- Keeps an oven rack from tipping or falling out when it is drawn forward, yet lets it come out when lifted at home.
- Datum: the cavity's middle, its back wall, and the mid-height of the rack guides.
- The walls are 460 mm apart. Each guide is 15 mm high at the wall, stands 7 mm inward with 30° flanks, and runs from 360 mm to 18 mm before the back.
- A stop lug, 22 mm long, reaches 10 mm below each guide, centred 202 mm before the back.
- The rack has ten lengthwise 4 mm wires, 41 mm apart. Their undersides are 10.9 mm above the datum and they end 3 mm before the back. Its 6 mm rear bar is centred 12 mm before the back.
- A 7 kg dish at the front of the drawn-out rack lifts its rear with about 53 N.
- Tipping under 2°; oven heat and grease.
- 12,000 a year.

One wire can do all three jobs: run under the rack's ten wires, step down on each side and turn outward beneath the guides. It is 5 mm mild steel, bent in one plane, welded to the wires and chrome plated with the rack.

The ends lie 13.5 mm below the datum, 3.5 mm under the guides at the wall, so the rack tips less than 2°. They span 455.6 mm and clear each wall by 2.2 mm. Drawn forward, they meet the lugs after 185 mm.

The wire sits 5 mm before the back wall. At home that leaves 10.5 mm behind the guides' ends, where the hook can rise past them when the rack is lifted.

Each end takes about 26 N, 43 mm outside the outermost wire, or 92 MPa. The bends have a 7.5 mm centre-line radius, 1.5 wire diameters.

CAD program (CadQuery, mm):

```python
"""Rack hook. x = 0 is the cavity's middle; its back wall is at y = 432, and the guides' mid-height at z = 157."""

from math import cos, radians, tan
import cadquery as cq

CAV_X = 230
RIB_W = 15
RIB_SLOPE = 30  # the rack guides' flanks slope for the press
RIB_Z = [97 + 60 * i for i in range(4)]
RACK_D = 6
RACK_EDGE = CAV_X - 2.2
RACK_X = RACK_EDGE - RACK_D / 2
HOOK_D = 5
HOOK_X = 210
HOOK_Y = 427
HOOK_DROP = 13.5
FLANK = tan(radians(RIB_SLOPE))
RACK_Z = RIB_Z[1] + RIB_W / 2 - (CAV_X - RACK_X) * FLANK + RACK_D / 2 / cos(radians(RIB_SLOPE))
HOOK_R = 1.5 * HOOK_D
top, low = RACK_Z + (RACK_D - HOOK_D) / 2, RIB_Z[1] - HOOK_DROP
d = HOOK_D
r = HOOK_R

path = (
    cq.Workplane("XZ", origin=(0, HOOK_Y, 0))
    .moveTo(-RACK_EDGE, low)
    .lineTo(-HOOK_X - r, low)
    .tangentArcPoint((r, r))
    .lineTo(-HOOK_X, top - r)
    .tangentArcPoint((r, r))
    .lineTo(HOOK_X - r, top)
    .tangentArcPoint((r, -r))
    .lineTo(HOOK_X, low + r)
    .tangentArcPoint((r, -r))
    .lineTo(RACK_EDGE, low)
)

result = cq.Workplane("YZ", origin=(-RACK_EDGE, HOOK_Y, low)).circle(d / 2).sweep(path)
```
